- Job: the outer skin of a router spindle motor. The machine's clamp grips it, and it closes the cooling ducts round an aluminium frame.
- Datum: front rim, measuring backwards along the axis.
- Clamp: 80 mm bore, needs h7, grips up to 120 mm of length.
- Frame: rib tips 75.02 to 75.04 across from 8 to 151 mm. A stop collar 76.2 across starts at 154 mm and must locate this part. Once this part is on, a steel stator 60.07 across, with a 5.6 mm rim, is shrunk into the frame's 60 mm bore.
- Housing lobes, 74.8 across, sit inside both ends; air must pass round them.
- Rear cover: spigot 76.4 across enters to 166 mm; the cover's shoulder is at 172.4 mm.
- The frame warms about 40 K. Dust and chips outside.
- 5,000 a year.

The clamp needs a hard, true surface that does not rust, so I turn this from stainless 304 tube. It is 80 outside and 75 inside, a 2.5 mm wall.

The bore is at most 0.04 tight on the ribs. Even on a rigid frame that fit alone stretches the wall by only 0.04 / 75 × 193,000 = 103 MPa. With the bore 0.019 over and the ribs 0.02 under, just 0.001 is left, so the sure grip comes from the stator, which spreads the frame by up to 0.07. Its rim is stiffer than frame and shell together, so about half of that or more reaches the shell. Warming the shell by 100 K opens it by 0.13 mm, enough to slide on. In service aluminium grows more than stainless, so the grip rises. Over 40 K the difference is 0.02 mm.

All told, the wall stretches by at most (0.04 + 0.07 + 0.02) / 75 = 0.17%. Soft 304 stops being elastic at about 0.1%, but reaches its 205 MPa proof stress only at 0.3%. So the wall may take a slight set, and still grips.

Both ends open to 76.5: 8 mm deep in front, 18 mm behind. This clears the lobes and takes the cover's spigot. The step at 154 mm seats on the frame's collar, so no gauge is needed when shrinking. The length is 172, which leaves a 0.4 mm seam to the cover.

The bore is honed to H6. The outside keeps stock and is ground after the shrink fits, since h7 allows just 0.03 mm.

The model, in FreeCAD:

```python
"""Shell."""

import math
import FreeCAD as App
import Part
from FreeCAD import Vector

EDGE = 0.5
SMALL_EDGE = 0.3
BODY_D = 80
SHELL_L, SHELL_BORE, SHELL_MOUTH = 172, 75, 76.5
MOUTH_FRONT = 8
CARRIER_L = 149
STOP_L = 3
CARRIER_AT = -MOUTH_FRONT
REAR_AT = CARRIER_AT - CARRIER_L
STOP_AT = REAR_AT + STOP_L


def chamfered(rows):
    """(radius, z) corners from (diameter, z) rows; a third number chamfers that corner."""
    points, corners = [(row[0] / 2, row[1]) for row in rows], []
    for i, (row, p) in enumerate(zip(rows, points)):
        if len(row) == 2:
            corners.append(p)
            continue
        for q in (points[i - 1], points[(i + 1) % len(points)]):
            corners.append(tuple(a + (b - a) * row[2] / math.dist(p, q) for a, b in zip(p, q)))
    return corners


def half_section(*rows):
    """The section of a turned piece, ready to revolve."""
    points = [Vector(r, 0, z) for r, z in chamfered(rows)]
    return Part.Face(Part.makePolygon(points + points[:1]))


shell = half_section(
    (SHELL_MOUTH, 0), (BODY_D, 0, EDGE), (BODY_D, -SHELL_L, EDGE / 2), (SHELL_MOUTH, -SHELL_L, SMALL_EDGE),
    (SHELL_MOUTH, STOP_AT), (SHELL_BORE, STOP_AT, EDGE / 2), (SHELL_BORE, -MOUTH_FRONT), (SHELL_MOUTH, -MOUTH_FRONT)
).revolve(Vector(0, 0, 0), Vector(0, 0, 1), 360)

result = shell
Part.show(result)
```
